Close the back of a robotic hand over its circuit board. Coordinates: y toward the thumb, z up from 0.7 mm below the middle finger's root, height h from the back plate's outer face.

The board's top is at h 5.6 and needs 7 mm above it. It spans y −50 to 52 for z −14 to −33, −31 to 37 down to −43, −31 to 28 down to −50, −20 to 28 down to −61, and −20 to 15 down to −77. M2×12 screws enter the 3 mm plate at (±49,−7.5), (−33,−76) and (24.5,−76). Rubber grommets, 12 mm across, stand 1 mm out of the plate at (43,−39), (−3,−39), (−37,−39), (22,−9.5) and (20.5,−67).

Three finger leads leave upward at y 0 and ±41, in 3 mm silicone sleeves that must be squeezed to 2.5 mm over 5 mm. The supply plug needs a 14 × 27 mm opening, long side upright, at (−2,−62.5); its cable runs toward −y and needs strain relief. A toggle switch with a 5 mm neck sits at (−52.3,−61.7), h 6, facing sideways, 5° downward; it suits a 3 mm wall.

Below z −49, keep y under 33. Eighty a year, indoors.

Eighty a year doesn't pay for a mould, so the cover is milled from black ABS plate, inside first. ABS also insulates over the board.

It is 15 mm high with a 1.6 mm roof. That leaves 13.4 mm inside, 7.8 mm of it above the board. The cavity follows the board and leaves solid material round the four screws. Their heads sit 9.6 mm up, so an M2×12 reaches 2.4 mm into the plate. Left whole, the solid round the screw at (24.5,−76) would overlap the lip of the grommet at (20.5,−67) by 0.3 mm. So its underside has a round relief about that grommet's centre, 13 mm across and 1.2 mm deep, which clears the lip by 0.5 mm at the side and 0.2 mm above.

The upper wall is thickened where the three leads pass. A groove 3 mm wide and 2.5 mm deep there squeezes each sleeve against the plate when the cover is screwed down, so no separate clamps are needed.

The side wall is 3 mm thick at the switch, with a 5.2 mm hole drilled square to it. Two 4 mm holes beside the plug's window, at y −34, take a cable tie that keeps a tug off the plug. The outer edge is rounded to 1.5 mm for the hand that carries it.

CAD program (build123d, mm):

```python
"""Back cover. Its upper wall is thickened at three grooves, which clamp the sleeves of the fingers' leads on the back plate.
The solid's x, y and z are the brief's y, z and h."""

import math
from functools import cache
from build123d import *

FAN = 5
THUMB_ROOT = (18.2, 19.3, -46)
NOSE = 8.8
SLEEVE_D = 3
GRIP_DEPTH, GRIP_LENGTH = 2.5, 5  # the groove that squeezes a sleeve; the rest of it stands out toward the loop, and eases the bend
PLATE_T = 3
PLATE_GAP = 35
LET_IN = 0.4
FRONT = LET_IN - NOSE
BACK = FRONT + PLATE_GAP
PALM_TOP, SHOULDER, LOBE = -0.1, (57.4, -3.5), (53.5, -48)
WRIST_Y = 28
HEEL = (-50.9, -78)
CUT_OUT = (-17.3, 1, -36.3)  # inner, upper and lower edge, from the thumb's root
BACK_EDGE = 12.9  # of the back plate beside the thumb, from the thumb's root
COVER_H, COVER_T, COVER_EDGE_R, COVER_FOOT = 15, 1.6, 1.5, -80
COVER_SCREWS, COVER_SEAT = [(-49, -7.5), (49, -7.5), (-33, -76), (24.5, -76)], 9.6
LEAD_Y = {"index": 41, "middle": 0, "ring": -41}  # where the finger leads leave the cover
SWITCH_AT, SWITCH_X = (-52.3, -61.7), BACK + PLATE_T + 6
SWITCH_D = 5
SWITCH_WALL = 3
INLET_AT, INLET_WINDOW = (-2, -62.5), (14, 27)  # Phoenix MCV 1,5/4-GF-3,81; its plug, 11.1 thick, is screwed on through the back cover
INLET_TIE_Y = -34
INLET_TIE_PITCH = 9
INLET_TIE_HOLE = 4
METRIC = {1.6: (0.35, 1.8, 3, 1.5), 2: (0.4, 2.2, 3.8, 1.5), 3: (0.5, 3.4, 5.5, 2.5), 6: (1, 6.6, 10, 5)}
COUNTERBORE = 4
GROMMET_AT, GROMMET_D, GROMMET_LIP = (20.5, -67), 12, 1  # the grommet beside the fourth cover screw
Z = Vector(0, 0, 1)


def polar(r, angle, about=(0, 0)):
    return about[0] + r * math.cos(math.radians(angle)), about[1] + r * math.sin(math.radians(angle))


THUMB = Pos(THUMB_ROOT) * Rot(-FAN, 0, 0)


def on_plate(frame, y, z):
    """A point of a frame, as it lies on the palm's plates."""
    return tuple((frame * Pos(0, y, z)).position)[1:]


def layer(sketch, z0, z1, mode=Mode.ADD):
    extrude(Pos(0, 0, z0) * sketch, z1 - z0, dir=Z, mode=mode)


def cut(sketch, z0, z1):
    layer(sketch, z0, z1, Mode.SUBTRACT)


@cache
def discs(d, *centres):
    with BuildSketch() as s:
        with Locations(*(centres or [(0, 0)])):
            Circle(d / 2)
    return s.sketch


def patch(x0, x1, y0, y1, r=0):
    with BuildSketch() as s:
        with Locations(((x0 + x1) / 2, (y0 + y1) / 2)):
            Rectangle(abs(x1 - x0), abs(y1 - y0))
        if r:
            fillet(s.vertices(), r)
    return s.sketch


def round_corners(s, corners):
    for r in sorted({c[2] for c in corners if len(c) == 3}):
        fillet([v for v in s.vertices() if any(c[2:] == (r,) and math.dist(c[:2], (v.X, v.Y)) < 0.01 for c in corners)], r)


def figure(*corners):
    """A polygon, anticlockwise; a third number rounds that corner."""
    with BuildSketch() as s:
        Polygon(*[c[:2] for c in corners], align=None)
        round_corners(s, corners)
    return s.sketch


def drill(d, at, along, depth):
    extrude(Plane(at, z_dir=along) * discs(d), depth, dir=along, mode=Mode.SUBTRACT)


def arched(*corners):
    """A plate's outline: these corners from the little finger's side round to the thumb's, under the arch of the finger roots."""
    y, z = SHOULDER
    with BuildSketch() as s:
        with BuildLine():
            Polyline((-y, z), *[c[:2] for c in corners], (y, z))
            ThreePointArc((y, z), (0, PALM_TOP), (-y, z))
        make_face()
        round_corners(s, [(-y, z, 3), (y, z, 3), *corners])
    return s.sketch


def arch_z(y):
    return PALM_TOP + (SHOULDER[1] - PALM_TOP) * (y / SHOULDER[0]) ** 2


outer, middle = (arch_z(LEAD_Y[digit]) - GRIP_LENGTH for digit in ("index", "middle"))
upper = [(45, outer, 3.2), (37.5, outer, 3), (33, -3.4, 3.2), (8, -2.2, 3.2), (4, middle, 3)]
y, z = SWITCH_AT
out = Vector(*polar(1, 180 + FAN))
wall = [tuple(Vector(y, z) - out * SWITCH_WALL + Vector(*polar(along, 90 + FAN)))[:2] for along in (49.5, -11)]
with BuildPart() as p:
    layer(arched((HEEL[0] + 0.2, COVER_FOOT, 14), (WRIST_Y + 1.3, COVER_FOOT, 4), (*on_plate(THUMB, BACK_EDGE, CUT_OUT[1]), 3.5), (*LOBE, 8)), 0, COVER_H)
    fillet(p.edges().group_by(Axis.Z)[-1], COVER_EDGE_R)
    cut(figure((*wall[0], 3.2), (*wall[1], 3.2), (-29, wall[1][1], 2.5), (-29, -78.3, 3.2), (20.5, -78.3, 3.2), (20.5, -72.3, 2.5), (28, -72.3, 3.2), (30.5, -44.2, 4),
               (51.8, -46, 6), (54.8, -11.5, 3.2), (45, -11.5, 1.2), *upper, *[(-c[0], *c[1:]) for c in upper[::-1]], (-45, wall[0][1], 1.2)), 0, COVER_H - COVER_T)
    cut(discs(METRIC[2][1], *COVER_SCREWS), 0, COVER_H)
    cut(discs(COUNTERBORE, *COVER_SCREWS), COVER_SEAT, COVER_H)
    cut(discs(GROMMET_D + 1, GROMMET_AT), 0, GROMMET_LIP + 0.2)  # relief for the grommet's lip
    cut(Pos(*INLET_AT) * patch(*(s * size / 2 for size in INLET_WINDOW for s in (-1, 1)), 1), 0, COVER_H)
    cut(discs(INLET_TIE_HOLE, *[(INLET_TIE_Y, INLET_AT[1] + s * INLET_TIE_PITCH / 2) for s in (-1, 1)]), COVER_H - COVER_T, COVER_H)
    for lead in LEAD_Y.values():
        cut(patch(lead - SLEEVE_D / 2, lead + SLEEVE_D / 2, outer - 1, 1), 0, GRIP_DEPTH)
    drill(SWITCH_D + 0.2, Vector(y, z, SWITCH_X - BACK - PLATE_T) + out, -out, 5)

result = p.part
```
